A serving robot seems to hold its tray on two hands; this is one of them, and the same piece should serve left and right. From the elbow axis, a forearm bar 8 mm thick runs forward to 330 mm, between 9 and 22 mm above the axis. The tray's carrier lies flat with its underside at 31 mm and is screwed down into M4 threads in the bar at 270 and 320 mm. Somebody leaning on the tray presses the carrier down with about 240 N at the front screw. The forearm's cover ends at 225 mm, where it is 38 mm wide and reaches from 3 to 28 mm. A 3 mm sensor lead comes out of that cover 10 mm to the side of the bar's middle, 15 mm up, and must leave towards the robot's middle. Guests will touch the hand. Fifty a year.

The hand is a smoothly curved body around a bar, with hardly a flat side to hold for machining, so it is printed in PA12 powder, sanded and painted.

It continues the cover's section after a 0.5 mm gap, widens to 50 mm and thins towards a narrow tip at 388 mm. The top is cut flat at 30.5 mm, 0.5 mm under the carrier. A slot 8.5 mm wide lets the hand slide onto the bar from the front.

Two 7.3 mm holes at 270 and 320 mm take steel sleeves, 9 mm long, around the carrier's screws. These carry the 240 N and the screws' clamping force from carrier to bar, so that the plastic cannot creep and loosen them. With the top at 31 mm, the plastic between bar and carrier would be 9 mm thick as well, and a print 0.3 mm too thick, with 0.1 mm of paint, would take the clamping force itself. At 30.5 mm the sleeves stand 0.5 mm proud, and still 0.1 mm with such a print. The carrier thus doesn't clamp the hand, which could lift 0.3 mm on the bar and rattle, so a few dabs of silicone on the sides of its slot, put on as it is fitted, hold it still. At the rear, a channel 5 mm high opens to both sides for the sensor's lead, which is what lets one shape serve either hand.

CAD program (build123d, mm):

```python
"""Hand."""

import math
from build123d import *

SHOULDER_Z = 1025
UPPER_ARM = 213  # shoulder to elbow
ELBOW_Z = SHOULDER_Z - UPPER_ARM
COVER_SLEEVE = 7  # outside diameter of the steel sleeves round the carrier's screws
LINK_T = 8
FORE_BAR = 330  # length from the elbow
FORE_BAR_H = (9, 22)  # lower and upper edge
FORE_HOLLOW = 150
TRAY_Z = 847
CARRIER_T = 4
CARRIER_SCREWS = (270, 320)  # from the elbow
PALM = TRAY_Z - CARRIER_T - ELBOW_Z  # underside of the carrier, where the sleeves end
SLEEVE_PROUD = 0.5  # the sleeves stand this far above the hand's top, so that they take the clamping force
BUST_X = 46
BUST_SPREAD = 40
HAND = [(225.5, 19, 3, 28, 3, 3, 0), (255, 23, 0, 33, 3, 4, 0), (295, 25, 2, 35, 3, 4, 0), (328, 25, 6, 35, 3, 4, 0), (348, 24, 16, 35, 3, 4, 0),
        (372, 21, 23, 34, 3, 4, 0), (388, 12, 27, 31.5, 2.5, 3, 0)]
HANG = (Align.CENTER, Align.CENTER, Align.MAX)
CUT, SIDES = Mode.SUBTRACT, (1, -1)


def sin(angle):
    return math.sin(math.radians(angle))


def cos(angle):
    return math.cos(math.radians(angle))


def block(x, y, z, mode=Mode.ADD):
    with Locations((sum(x) / 2, sum(y) / 2, sum(z) / 2)):
        Box(abs(x[1] - x[0]), abs(y[1] - y[0]), abs(z[1] - z[0]), mode=mode)


def holes(places, d, depth):
    """Holes that start at the places and run against their z."""
    with Locations(*places):
        Cylinder(d / 2, depth, align=HANG, mode=CUT)


def even(rows, count):
    """Rows at even steps, on curves through the given ones that never overshoot them."""
    steps = [math.hypot(b[0] - a[0], max(abs(v - u) for u, v in zip(a[1:4], b[1:4]))) for a, b in zip(rows, rows[1:])]
    rates = [[(v - u) / h for u, v in zip(a, b)] for a, b, h in zip(rows, rows[1:], steps)]
    slopes = [rates[0], *([2 * p * q / (p + q) if p * q > 0 else 0 for p, q in zip(a, b)] for a, b in zip(rates, rates[1:])), rates[-1]]
    result = []
    for i in range(count):
        s, k = i * sum(steps) / (count - 1), 0
        while k < len(steps) - 1 and s > steps[k]:
            s, k = s - steps[k], k + 1
        t, h = s / steps[k], steps[k]
        result.append([(1 + 2 * t) * (1 - t) ** 2 * a + t * (1 - t) ** 2 * h * p + t * t * (3 - 2 * t) * b + t * t * (t - 1) * h * q
                       for a, b, p, q in zip(rows[k], rows[k + 1], slopes[k], slopes[k + 1])])
    return result


def section(place, half, low, high, full_low, full_high, bust, count=36):
    """A closed curve between an ellipse (fullness 2) and a rectangle. A bust above 0 would swell its low side; the hand has none."""
    points = []
    for k in range(count):
        c, s = sin(360 * k / count), cos(360 * k / count)
        n = full_high if s > 0 else full_low
        r = (abs(c) ** n + abs(s) ** n) ** (-1 / n)
        swell = bust * min(s, 0) ** 2 * sum(math.exp(-((half * r * c - side * BUST_X) / BUST_SPREAD) ** 2) for side in SIDES)
        points.append((half * r * c, (low + high) / 2 + (high - low) / 2 * r * s - swell, place))
    return Wire([Edge.make_spline(points, periodic=True, parameters=list(range(count + 1)))])


def sculpted(rows, plane, count, wall=0):
    """The body lofted through the rows along the plane's normal; with a wall, the room inside it."""
    rows = even(rows, count)
    if wall:
        near = [(rows[max(k - 1, 0)], rows[min(k + 1, count - 1)]) for k in range(count)]
        step = [[wall * math.hypot(1, (b[i] - a[i]) / (b[0] - a[0])) for i in (1, 2, 3)] for a, b in near]
        rows = [(r[0], r[1] - d[0], r[2] + d[1], r[3] - d[2], *r[4:]) for r, d in zip(rows, step) if r[1] - d[0] > 8]
    return Solid.make_loft([section(*r).transform_shape(plane.reverse_transform) for r in rows])


with BuildPart() as hand:
    add(sculpted(HAND, Plane.XZ, 14))
    split(bisect_by=Plane.XY.offset(PALM - SLEEVE_PROUD), keep=Keep.BOTTOM)
    # The bar's slot; dabs of silicone on its sides hold the hand still
    block((-LINK_T / 2 - 0.25, LINK_T / 2 + 0.25), (-FORE_HOLLOW, -FORE_BAR - 1), (FORE_BAR_H[0] - 0.3, FORE_BAR_H[1]), CUT)
    holes([Pos(0, -f, PALM) for f in CARRIER_SCREWS], COVER_SLEEVE + 0.3, PALM - FORE_BAR_H[1] + 1)
    for s in SIDES:
        block((s * 7.5, s * 30), (1 - HAND[0][0], -HAND[0][0] - 16), (12.5, 17.5), CUT)  # way of the tilt sensor's lead

result = hand.part
```
